- 20,000 a year, for the slow end of a small servo's gear train.
- The wheel takes torque from one pinion and hands it to another on its own axis.
- Datum: the seat of the driven pinion, z = 0, on the wheel's axis.
- Driven pinion: a 4.42 mm steel spigot from z 0 to 1.9, whose end must stay free as a thrust face.
- Driving pinion: hardened steel, 11 teeth, module 0.4, 20°, shift +0.35, 9.0 mm away, teeth from z -0.4 to 1.8.
- Beside: a turning collar, 6.86 mm across, 10.75 mm away.
- Below: another wheel's face at z -0.4.
- Load: 0.34 N m at stall; about 330 rpm free. Greased, enclosed.

Centres of 9.0 mm at module 0.4 give 45 teeth for the pair. Eleven are on the pinion, so this wheel has 34, a ratio of 3.09:1.

Its profile shift of -0.35 balances the pinion's +0.35 and holds the centres. It also brings the tips down to 14.12 mm across, which leaves 0.26 mm beside the collar.

The tooth force is 0.34 N m / 6.8 mm = 50 N. On a 1.8 mm face the root stress is about 50 / (1.8 x 0.4 x 0.3) = 230 MPa. Stainless steel 420, hardened to 50 HRC, carries this and resists wear against the hard pinion.

The wheel is a plain disc, turned, drilled and hobbed from bar. Its bore is ground to 4.40 mm after hardening, for 0.02 mm of press on the spigot. At 1.8 mm thick it leaves the spigot's last 0.1 mm standing proud for the thrust.

CAD program (FreeCAD, mm):

```python
"""Wheel 3."""

import math
import FreeCAD as App
import Part
from FreeCAD import Vector

WHEEL_3 = (0.4, 34, -0.35, 0.01)
PRESSURE_ANGLE = 20
FACE_3 = 1.8
SPIGOT_3_D = 4.4
SIDES = (-1, 1)


def polar(r, angle):
    return Vector(r * math.cos(angle), r * math.sin(angle), 0)


def tip_d(gear):
    module, teeth, shift, _ = gear
    return module * (teeth + 2 + 2 * shift)


def gear_outline(gear):
    """Involute spur teeth with rounded roots, one tooth on +x."""
    module, teeth, shift, backlash = gear
    alpha, pitch = math.radians(PRESSURE_ANGLE), module * teeth / 2
    base, tip, root = pitch * math.cos(alpha), tip_d(gear) / 2, pitch + module * (shift - 1.25)
    foot = root + 0.2 * module
    start = max(base, foot)
    involute = lambda a: math.tan(a) - a
    thickness = module * (math.pi / 2 + 2 * shift * math.tan(alpha)) - backlash
    half = lambda r: thickness / (2 * pitch) + involute(alpha) - involute(math.acos(min(base / r, 1)))
    radii = [start + (tip - start) * (k / 4) ** 1.5 for k in range(5)]
    step = 2 * math.pi / teeth
    edges = []
    for at in (k * step for k in range(teeth)):
        flanks = []
        for side in SIDES:
            flank = []
            if start > foot:
                flank.append(Part.LineSegment(polar(foot, at + side * half(start)), polar(start, at + side * half(start))).toShape())
            curve = Part.BSplineCurve()
            curve.interpolate([polar(r, at + side * half(r)) for r in radii])
            flank.append(curve.toShape())
            flanks.append(flank)
        # up one flank, over the tip, down the other flank and through the root
        edges += flanks[0]
        edges.append(Part.Arc(polar(tip, at - half(tip)), polar(tip, at), polar(tip, at + half(tip))).toShape())
        edges += reversed(flanks[1])
        edges.append(Part.Arc(polar(foot, at + half(start)), polar(root, at + step / 2), polar(foot, at + step - half(start))).toShape())
    return Part.Face(Part.Wire(edges))


wheel = gear_outline(WHEEL_3).extrude(Vector(0, 0, FACE_3))
wheel = wheel.cut(Part.makeCylinder(SPIGOT_3_D / 2, FACE_3 + 2, Vector(0, 0, -1)))

result = wheel
Part.show(result)
```
